Four of these hold a motor plate at its distance under the deck of a robot's base; a bar with two arms takes eight, so 240 a year.
- Deck face above, plate face below, 41 mm apart and parallel.
- An M6 screw runs through each, from under the plate into the deck, tightened to about 9 kN.
- The plate has slots 6.6 wide and 8.6 long, so that the motor can be shifted to tension its belt.
- The reducer's body comes within 20 mm of the screw's axis; on the other side, the wall of the base's bore is 10.2 mm from it.
- Load: a 2.9 kg motor and a belt that pulls about 210 N at peak torque.
- Dry, inside a closed base.

The job is to keep two faces 41 mm apart under a screw's clamping force, and friction at the ends takes the belt's pull. A plain sleeve does it, turned from 6061-T6 bar and parted to length.

The bore is 6.6 mm, normal clearance for M6. The outside is 14 mm, which bridges the 8.6 mm slot with metal on every side. Less the slot and the chamfers, about 97 mm² bears on the plate, so 9 kN gives 93 MPa, a third of what the alloy stands. It also stays 13 mm clear of the reducer and 3.2 mm clear of the base's wall, so there is little room for a thicker one. Both ends are alike, with 0.2 mm chamfers, so it can't be fitted the wrong way round.

The part in OpenSCAD (millimetres):

```openscad
// Pillar.

$fn = 96;

CLEAR_6 = 6.6;
BASE_RIM = 190;
MOTOR_1_FACE = 138;
PLATE_1 = 8;

// A tube along z, its rims chamfered by edge outside and in the bore.
module sleeve(outside, inside, length, edge = 0.2) {
    ro = outside / 2;
    ri = inside / 2;
    rotate_extrude()
        polygon([
            [ro - edge, 0], [ro, edge],
            [ro, length - edge], [ro - edge, length],
            [ri + edge, length], [ri, length - edge],
            [ri, edge], [ri + edge, 0]
        ]);
}

module pillar() {
    sleeve(14, CLEAR_6, BASE_RIM - 3 - MOTOR_1_FACE - PLATE_1);
}

pillar();
```
